This rail carries the gear train on one side of a walking toy and holds the powered blocks above it. Measure from the middle of its underside.

- Five shafts cross it, 5.8 mm up, at 0, ±16 and ±32 mm along. Their journals are 4.8 mm and turn dry at up to 300 rpm. On the inner side each has a 6 mm head, 0.75 mm thick, that must not stand proud. On the outer side, gear hubs 7.4 mm across bear on the rail.
- Blocks press on from above at ±4, ±12, 28 and 36 mm. Plates with 4.9 x 1.8 mm studs press in from below at -36, -28, 20, 28 and 36 mm.

It may take one 8 mm stud row in width and one brick, 9.6 mm, in height. A held leg at stall puts about 14 N on a crank, 16 mm outside the rail's middle. The rail should also serve as an ordinary brick with pin holes. Yearly need: 40,000.

The outermost stud cells are at ±36 mm, so the rail has ten studs and is 79.8 mm long. Between each two studs is a pin hole, nine in all. Five take the shafts and the rest make it a normal building piece, the same for left and right.

It is ABS, injection moulded, with a slide from each side for the holes. The bores are 4.9 mm and straight, without draft, so a loaded journal bears near both ends of the bore. With 0.1 mm of clearance over 5.8 mm, a loaded shaft leans by up to 1°. Counterbores 6.2 mm across take the heads. In plain sides they would be 0.8 mm deep only at the level of the base: the sides lean in by 0.6°, which leaves 0.74 mm at the bore's axis and 0.71 mm at the top of a head. A seated 0.75 mm head would therefore stand up to 0.04 mm proud. End play adds to that: from the head's outer face to the gear hub is 8.0 mm, but a plain rail is only 7.62 mm thick at the top of a head. With the hub against the rail, the head would stand up to 0.38 mm proud, however deep the counterbore.

So an upright land 7.4 mm across, as wide as a gear hub, surrounds each shaft's hole on both sides, 4.0 mm out from the rail's middle. The counterbore's floor is 3.1 mm out, so there it is 0.9 mm deep at every level, and a seated head lies 0.15 mm below the land. Over the lands the rail is 8.0 mm thick, its whole stud row, so with the hub against it the head comes flush. That is at nominal size: a moulding error of a few hundredths can still bring the head out, into the 0.1 mm that an ordinary brick alongside leaves free. The slides form the whole of the long sides, so the lands need no draft.

A boss 6.8 mm across carries each bore through the hollow inside. It ends 2.4 mm above the base, clear of a 1.8 mm stud. The long side walls can spring, so they press 0.04 mm into a stud; the end walls press 0.02 mm. Solid posts between the studs only locate.

The model, in build123d:

```python
"""Lower rail."""

from math import radians, sqrt, tan
from build123d import *

PITCH = 8
BRICK_H = 9.6
STUD_D, STUD_H, STUD_BORE = 4.9, 1.8, 3.1
HOLE_D, HOLE_Z = 4.9, 5.8
CBORE_D, CBORE_H = 6.2, 0.8
MOUTH_OUT, MOUTH_H = 0.3, 0.2  # lead-in at each end of a pin hole; a pin's barb seats on it
PLAY = 0.1  # each face stands this far inside its cell of the grid
GRIP = 0.04  # a brick's long, springy walls press this far into a stud; this needs moulds that hold gripping sizes to 0.02
GRIP_H = 2  # straight band that grips
LIGHT_GRIP = 0.02  # the same for end walls, a plate's low walls, closed hubs and sockets, which are stiffer
TUBE_D = PITCH * sqrt(2) - STUD_D + LIGHT_GRIP
POST_D = PITCH - STUD_D - 2 * LIGHT_GRIP  # the solid posts under a one-wide piece have no spring, so they only locate it
TUBE_BORE = 4.3  # 4.9 leaves too thin a wall
ROOF = 1.2
DRAFT = 0.6
SLOPE = tan(radians(DRAFT))
THICK = PITCH - 2 * PLAY  # a beam or rail, along its holes
BORE_L = THICK - 2 * CBORE_H
RAIL_BOSS_R = 3.4
LAND_D = 7.4  # upright lands round the shafts' holes fill the cell of the grid, so that no head stands proud
LOWER_RAIL_STUDS = 10
BASE = (Align.CENTER, Align.CENTER, Align.MIN)


def grid(nx, ny):
    return [((i - (nx - 1) / 2) * PITCH, (j - (ny - 1) / 2) * PITCH) for i in range(nx) for j in range(ny)]


def stud(bore=0):
    with BuildPart() as knob:
        Cylinder(STUD_D / 2, STUD_H, align=BASE)
        chamfer(knob.edges().sort_by(Axis.Z)[-1], 0.2)
        if bore:
            Cylinder(bore / 2, STUD_H, align=BASE, mode=Mode.SUBTRACT)
    return knob.part


def underside(nx, ny, depth, corner=0):
    """The room under a brick. Walls and tubes grip the studs in a straight band and have draft above it."""
    rise = depth - GRIP_H
    size = [(n - 1) * PITCH + STUD_D - 2 * grip for n, grip in ((nx, LIGHT_GRIP), (ny, GRIP if rise > 0 else LIGHT_GRIP))]
    with BuildPart() as room:
        with BuildSketch() as mouth:
            RectangleRounded(*size, corner) if corner else Rectangle(*size)
        extrude(amount=GRIP_H)
        if rise > 0:
            extrude(room.faces().sort_by(Axis.Z)[-1], amount=rise, taper=DRAFT)
        if min(nx, ny) > 1:
            with BuildSketch(Plane.XZ) as wall:
                rim = [(TUBE_BORE / 2, GRIP_H), (TUBE_BORE / 2, 0), (TUBE_D / 2, 0), (TUBE_D / 2, GRIP_H)]
                root = [(TUBE_D / 2 + 2 * rise * SLOPE, depth), (TUBE_BORE / 2 - 2 * rise * SLOPE, depth)] if rise > 0 else []
                Polygon(*rim, *root, align=None)
            tube = revolve(axis=Axis.Z, mode=Mode.PRIVATE)
            with Locations(*grid(nx - 1, ny - 1)):
                add(tube, mode=Mode.SUBTRACT)
        else:
            with Locations(*grid(nx - 1, 1)):
                Cylinder(POST_D / 2, min(depth, HOLE_Z - 2.5), align=BASE, mode=Mode.SUBTRACT)
    return room.part


def brick(nx, ny, height, stud_bore=0):
    with BuildPart() as piece:
        with BuildSketch():
            Rectangle(nx * PITCH - 2 * PLAY, ny * PITCH - 2 * PLAY)
        extrude(amount=height, taper=DRAFT)
        add(underside(nx, ny, height - ROOF), mode=Mode.SUBTRACT)
        with Locations(*[(x, y, height) for x, y in grid(nx, ny)]):
            add(stud(stud_bore))
    return piece.part


def pin_hole(length=THICK, slope=SLOPE):
    """A pin hole along z, narrowest in its middle, with a lead-in and a counterbore at each end."""
    with BuildPart() as hole:
        with BuildSketch(Plane.XZ):
            half = [(HOLE_D / 2 + (BORE_L / 2 - MOUTH_H) * slope, BORE_L / 2 - MOUTH_H), (HOLE_D / 2 + MOUTH_OUT, BORE_L / 2), (CBORE_D / 2, BORE_L / 2),
                    (CBORE_D / 2 + (length - BORE_L) / 2 * SLOPE, length / 2), (0, length / 2)]
            Polygon((HOLE_D / 2, 0), *half, *[(r, -z) for r, z in reversed(half)], align=None)
        revolve(axis=Axis.Z)
    return hole.part


studs = LOWER_RAIL_STUDS

rise = BRICK_H - HOLE_Z - ROOF / 2
root = RAIL_BOSS_R + rise * SLOPE
with BuildPart() as piece:
    add(brick(studs, 1, BRICK_H, STUD_BORE))
    with BuildSketch(Plane.XZ):
        with Locations(*[(x, HOLE_Z) for x, _ in grid(studs - 1, 1)]):
            Circle(RAIL_BOSS_R)
            Polygon((-RAIL_BOSS_R, 0), (RAIL_BOSS_R, 0), (root, rise), (-root, rise), align=None)
    extrude(amount=BORE_L / 2, both=True)
    for side in (-1, 1):  # lands, at every second hole
        with BuildSketch(Plane.XZ.offset(side * BORE_L / 2)):
            with Locations(*[(x, HOLE_Z) for x, _ in grid(studs - 1, 1)[::2]]):
                Circle(LAND_D / 2)
        extrude(amount=side * (PITCH - BORE_L) / 2)
    with Locations(*[Location((x, 0, HOLE_Z), (90, 0, 0)) for x, _ in grid(studs - 1, 1)]):
        add(pin_hole(PITCH, slope=0), mode=Mode.SUBTRACT)  # out through the lands, and straight, for an axle runs in it

result = piece.part
```
